Once a stator slot is full of wire, something has to shut it. The slot opens to the rotor through a mouth 2 mm wide and about 1.3 mm deep, and the wires are only 0.53 mm thick. A loose one would get through to the spinning rotor.

The slot is already lined with insulation that reaches 3 mm beyond the 110 mm core at both ends. Next to the mouth the liner's inner faces are 3.6 mm apart; from there they spread by 7.5 degrees each toward the slot's bottom. The steel forms a flat shoulder on either side of the mouth. The part goes in lengthwise, together with the coils, and must also insulate: the motor runs on 480 V. Resin later fixes it in place. Expect oil above 100 °C and a winding rated for 155 °C. Each motor has 24 slots, so plan for 24,000 a year.

A flat strip would cover the mouth, but at its edges the wires could reach bare steel. I therefore make a shallow U from 0.25 mm aramid paper, cut to size and bent. It keeps its strength at 155 °C and takes up the resin.

The back is 3.6 mm wide, which fills the space between the liner's faces. It overlaps the steel shoulders by 0.8 mm on each side of the 2 mm mouth, so the wires can't push it through. Its bends have an outer radius of 0.5 mm.

Two legs, 3 mm long, spread by 7.5 degrees and lie against the inside of the liner. The wires press them outward. Any leakage path from copper to steel must then run along the 3 mm lap between two layers of paper.

The wedge is 116 mm long, ending flush with the liner, so the slot is also closed where the wires leave the core.

The model, in CadQuery:

```python
"""Slot wedge."""

from math import cos, pi, radians, sin, tan
import cadquery as cq

STACK_L = 110
SLOTS = 24
SLOT_R = 3.15
SLOT_FLANK = 8.2
LINER_T = 0.25
WEDGE_LEG = 3
CUFF = 3


def polar(r, angle):
    return r * cos(radians(angle)), r * sin(radians(angle))


SLOT_TOP = -SLOT_R * sin(pi / SLOTS) - SLOT_FLANK * cos(pi / SLOTS)  # from the middle of the slot's round bottom
WEDGE_HALF = (SLOT_R - LINER_T) / cos(pi / SLOTS) + SLOT_TOP * tan(pi / SLOTS)


def wedge_profile():
    """The cap that shuts a slot; its legs lap the liner from inside."""
    dx, dy = polar(WEDGE_LEG, 180 / SLOTS)
    tx, ty = polar(LINER_T, 180 / SLOTS - 90)  # across the leg, inwards
    inner_half = WEDGE_HALF + LINER_T * tan(pi / SLOTS) - LINER_T / cos(pi / SLOTS)
    return cq.Workplane("XY").polyline([
        (SLOT_TOP + dx, WEDGE_HALF + dy),
        (SLOT_TOP, WEDGE_HALF),
        (SLOT_TOP, -WEDGE_HALF),
        (SLOT_TOP + dx, -WEDGE_HALF - dy),
        (SLOT_TOP + dx + tx, -WEDGE_HALF - dy - ty),
        (SLOT_TOP + LINER_T, -inner_half),
        (SLOT_TOP + LINER_T, inner_half),
        (SLOT_TOP + dx + tx, WEDGE_HALF + dy + ty),
    ]).close()


wedge = wedge_profile().extrude(STACK_L / 2 + CUFF, both=True)
wedge = wedge.edges("|Z").edges(">>X[1]").fillet(LINER_T)  # inner corners
wedge = wedge.edges("|Z").edges("<X").fillet(2 * LINER_T)  # outer corners

result = wedge
```
